The carriage of our robot track runs on two rails, and from the side one can reach the guide blocks and the rack. Design a guard for each long side, 800 a year.

The datum is the middle of the carriage plate's edge. The plate is 40 mm thick and 1,040 long. Its edge has three M8 threads at mid-thickness, one at the datum and one 380 mm to each side. The track's beam stands 30 mm inboard of the edge, with its top 94 mm below the datum. Floor fixings start 360 mm below it. At the ends of the track, nothing may stick out past the plate.

The guard travels at 1.26 m/s and stops hard. It should keep out hands and thrown chips, and it must not rattle or touch the beam.

The guard has to overlap the beam's side, not just reach its top. I let it hang 246 mm below the screws, so it covers the upper 152 mm of the beam and still clears the floor fixings by more than 110.

It is 3 mm DC01, laser-cut, bent and powder coated. A plain sheet 980 mm long would flutter along its free lower edge, so that edge is turned inward. The lip reaches 21 mm in, which stiffens the sheet and narrows the gap to the beam to 9 mm.

The length leaves 30 mm free at each end of the plate. The top edge stops 2 mm below the plate's upper face. At about 6.5 kg, three M8 screws hold it easily. It is too large to tumble, so its cut outline is broken by 0.3 mm on the mill, all the way round and on both faces, while the blank is flat. To break the flat side alone would leave the ends of the bend and the whole lip sharp, though a fitter grips the sheet there and powder thins on a sharp edge. The lip's corners are rounded by 8 mm like the upper ones, so that the mill runs round them and leaves no sharp corner.

The part in CadQuery (millimetres):

```python
"""Carriage skirt. The origin is the datum on the plate's edge; x runs along the edge, y up and z outward."""

import cadquery as cq

SHEET_EDGE = 0.3
CARRIAGE_FRONT = -400
CARRIAGE_BACK = 640

CARRIAGE_LENGTH = CARRIAGE_BACK - CARRIAGE_FRONT
SKIRT_BOLTS, SKIRT_DROP = ((-380, 0), (0, 0), (380, 0)), 240
SKIRT_CLEARANCE = 9  # M8, ISO 273
SKIRT_HALF = CARRIAGE_LENGTH / 2 - 30
SKIRT_TOP = 18
SKIRT_LIP = 18
SKIRT_CORNER = 8
THICKNESS = 3
BEND_RADIUS = 3


def make_carriage_skirt():
    """The mill breaks the whole cut outline on both faces of the flat blank.
    All corners are round, so each chamfer runs on from the top edge, down the ends, through the bend and round the lip."""
    outer = BEND_RADIUS + THICKNESS
    skirt = (
        cq.Workplane("YZ")
        .moveTo(SKIRT_TOP, 0)
        .lineTo(SKIRT_TOP, THICKNESS)
        .lineTo(-SKIRT_DROP, THICKNESS)
        .tangentArcPoint((-outer, -outer))
        .line(0, -SKIRT_LIP)
        .line(THICKNESS, 0)
        .line(0, SKIRT_LIP)
        .tangentArcPoint((BEND_RADIUS, BEND_RADIUS))
        .close()
        .extrude(SKIRT_HALF, both=True)
    )
    skirt = skirt.edges("|Z and >Y").fillet(SKIRT_CORNER)
    skirt = skirt.edges("|Y and <Z").fillet(SKIRT_CORNER)

    holes = cq.Workplane("XY").pushPoints(SKIRT_BOLTS).circle(SKIRT_CLEARANCE / 2).extrude(THICKNESS)
    skirt = skirt.cut(holes)

    return skirt.faces(">Y").edges("|X").chamfer(SHEET_EDGE)


result = make_carriage_skirt()
```
